Needed: the section of a 70 mm robot joint that holds the brake and carries the circuit board. Distances run rearward from the seam in front.

- In front it seats at -1.5 mm in a 67 mm recess, on M2 threads at 35°, 125°, 215° and 305° on a 62 mm circle. A 2 mm dowel stands 3 mm out of that seat, at 45° on the same circle.
- Brake: 46 mm across, rear face at 8.5 mm, with a 32.98 mm pilot 1.5 mm long and three M2 threads on a 41 mm circle at 60°, 180° and 300°. It holds 0.5 N m.
- A 30.5 mm encoder carrier turns on the axis from 10.8 mm rearward. A hex key must reach it radially at 0° and 90°, 12.5 mm from the seam.
- Board: front face at 16.5 mm, four M2 holes 24.5 mm from the axis at 45°, 135°, 225° and 315°.
- The cover seats at 13 mm and has a 68 mm register. Its four M2 screws come at 55°, 145°, 235° and 325° on a 62 mm circle and reach 3.7 mm in; a 2 mm dowel locates it at 135° on the same circle.
- A plug of 11.6 × 5.2 mm passes at 180°, 27.5 mm out; thin leads at 270°.

Yearly number: 1,500.

A brake and a board on two sides of one wall: that is the layout. The wall is 3 mm thick, from 8.5 to 11.5 mm. Its 33 mm bore centres the brake and leaves 1.25 mm round the encoder carrier. Three countersunk M2 hold the brake from behind, so no head stands in the board's room. Four M2 threads take 5 mm standoffs, which put the board at 16.5 mm.

I turn it from 6061-T6, with front spigot, room and brake pilot in one chucking. Four bays are then milled out to 32.5 mm radius. They leave 2.5 mm of rim, and about 1 mm at the front spigot, where the bosses carry the clamping. The four bosses between them hold the screws of both seams, at 35° and 55°, with the dowels in between.

Curved slots 7 mm wide let plug and leads through the wall. Two notches in the rear rim, 6 mm wide and 1.5 mm deep, admit the hex key.

The part in CadQuery (millimetres):

```python
"""Brake housing."""

import math
import cadquery as cq

BODY_D = 70
CASE_L = 11.5  # the brake housing
EDGE = 0.3
BREAK = 0.2
SPIGOT_FIT = 0.05  # off the spigots of the rear sections
SEAM = 0.1  # in radius: a thread's countersink is this much larger, the drill under a dowel this much smaller
PITCH = {2: 0.4, 2.5: 0.45, 3: 0.5}  # ISO metric coarse
TAP_RUN = 1.2  # drilled on past a blind thread
M2_CLEAR, M2_CBORE, M2_CSINK = 2.2, 4.3, 4.1
DOWEL_D, DOWEL_L = 2, 6  # ISO 2338
DOWEL_HOLE = DOWEL_D + 0.03  # bonded on one side: a press fit would burst the thin aluminium wall
DOWEL_DEPTH = DOWEL_L / 2 + 0.3
DOWEL_DRILL_DEPTH = DOWEL_DEPTH + 0.6


def around(count, start=0):
    return [start + k * 360 / count for k in range(count)]


def polar(radius, angle):
    return radius * math.cos(math.radians(angle)), radius * math.sin(math.radians(angle))


ROOM_D, BAY_R, BAY_W, BAY_SPAN = 56, 29, 7, (-22.5, 22.5)
BAY_ANGLES = around(4)
STEP_L, BOSS_PCD = 1.5, 62
CASE_SCREW_ANGLES, PIN_ANGLE, COVER_SCREW_ANGLES = around(4, 35), 45, around(4, 55)
COVER_PIN_ANGLE = PIN_ANGLE + 90
WAY_SPAN = (-13, 13)  # the ways through the walls lie in line, so the leads run straight to the rear
SHIELD_STEP_D = 67
BRAKE_PILOT = 33
BRAKE_PCD = 41
BRAKE_ANGLES = around(3, 60)
CASE_WALL_T, CASE_STEP_D, CASE_GRIP = 3, 68, 9.5
CASE_FACE = CASE_L + STEP_L
CASE_FLOOR = CASE_L - CASE_WALL_T
CASE_WAY_R, CASE_WAY_W, COVER_THREAD_L = 27.5, 7, 5
POST_R = 24.5
POST_ANGLES = around(4, 45)
SET_ANGLES, KEY_WAY_W = (0, 90), 6  # the encoder carrier's set screws, and the notches in the rim for their key
CASE_OUT = [(SHIELD_STEP_D - SPIGOT_FIT, -STEP_L, EDGE), (SHIELD_STEP_D - SPIGOT_FIT, 0), (BODY_D, 0, EDGE), (BODY_D, CASE_L, EDGE),
            (CASE_STEP_D - SPIGOT_FIT, CASE_L), (CASE_STEP_D - SPIGOT_FIT, CASE_FACE, EDGE)]
CASE_IN = [(ROOM_D, -STEP_L), (ROOM_D, CASE_FLOOR), (BRAKE_PILOT, CASE_FLOOR, EDGE), (BRAKE_PILOT, CASE_L), (ROOM_D, CASE_L), (ROOM_D, CASE_FACE)]


def corners(outside, inside):
    """The closed outline as (radius, z), with its chamfers."""
    loop, points = outside + inside[::-1], []
    for k, (d, z, *cut) in enumerate(loop):
        for near in (loop[k - 1], loop[(k + 1) % len(loop)]) if cut else ():
            run = math.hypot((near[0] - d) / 2, near[1] - z)
            points.append((d / 2 + (near[0] - d) / 2 * cut[0] / run, z + (near[1] - z) * cut[0] / run))
        if not cut:
            points.append((d / 2, z))
    return points


def arc_slots(radius, width, span, angles, z=0):
    sketch = cq.Workplane("XY", origin=(0, 0, z))
    inner, outer = radius - width / 2, radius + width / 2
    for angle in angles:
        start, end = angle + span[0], angle + span[1]
        middle = (start + end) / 2
        sketch = (
            sketch.moveTo(*polar(inner, start))
            .threePointArc(polar(inner, middle), polar(inner, end))
            .tangentArcPoint(polar(outer, end), relative=False)
            .threePointArc(polar(outer, middle), polar(outer, start))
            .tangentArcPoint(polar(inner, start), relative=False)
            .close()
        )
    return sketch


def places(pcd, angles):
    return [polar(pcd / 2, a) for a in angles]


def dowel_hole():
    """Reamed, with room for chips under it; it points to -z."""
    reamed, drilled = DOWEL_HOLE / 2, DOWEL_D / 2 - SEAM
    return (
        cq.Workplane("XZ")
        .polyline([(0, 0), (reamed + BREAK, 0), (reamed, -BREAK), (reamed, -DOWEL_DEPTH),
                   (drilled, -DOWEL_DEPTH), (drilled, -DOWEL_DRILL_DEPTH), (0, -DOWEL_DRILL_DEPTH)])
        .close()
        .revolve(360, (0, 0, 0), (0, 1, 0))
    )


case = (
    cq.Workplane("XZ")
    .polyline(corners(CASE_OUT, CASE_IN))
    .close()
    .revolve(360, (0, 0, 0), (0, 1, 0))
    .cut(arc_slots(BAY_R, BAY_W, BAY_SPAN, BAY_ANGLES, CASE_FLOOR).extrude(-CASE_FACE))
    .cut(arc_slots(CASE_WAY_R, CASE_WAY_W, WAY_SPAN, BAY_ANGLES, CASE_FLOOR).extrude(CASE_FACE))
)

# Straight notches that run outward from the axis
notch = cq.Workplane("XY", origin=(0, 0, CASE_L)).rect(BODY_D, KEY_WAY_W, centered=(False, True)).extrude(STEP_L)
for angle in SET_ANGLES:
    case = case.cut(notch.rotate((0, 0, 0), (0, 0, 1), angle))

case = (
    case.copyWorkplane(cq.Workplane("XY", origin=(0, 0, CASE_FACE)))
    .pushPoints(places(BOSS_PCD, CASE_SCREW_ANGLES))
    .cboreHole(M2_CLEAR, M2_CBORE, CASE_FACE + STEP_L - CASE_GRIP)
    .pushPoints(places(BOSS_PCD, COVER_SCREW_ANGLES))
    .cskHole(2, 2 * (1 + SEAM), 90, COVER_THREAD_L)
    .pushPoints(places(BOSS_PCD, COVER_SCREW_ANGLES))
    .hole(2 - PITCH[2], COVER_THREAD_L + TAP_RUN)
)
case = (
    case.copyWorkplane(cq.Workplane("XY", origin=(0, 0, CASE_L)))
    .pushPoints(places(2 * POST_R, POST_ANGLES))
    .cskHole(2, 2 * (1 + BREAK), 90)
    .pushPoints(places(BRAKE_PCD, BRAKE_ANGLES))
    .cskHole(M2_CLEAR, M2_CSINK, 90)
)
case = case.cut(
    dowel_hole().rotate((0, 0, 0), (1, 0, 0), 180).translate((*polar(BOSS_PCD / 2, PIN_ANGLE), -STEP_L))
).cut(dowel_hole().translate((*polar(BOSS_PCD / 2, COVER_PIN_ANGLE), CASE_FACE)))

result = case
```
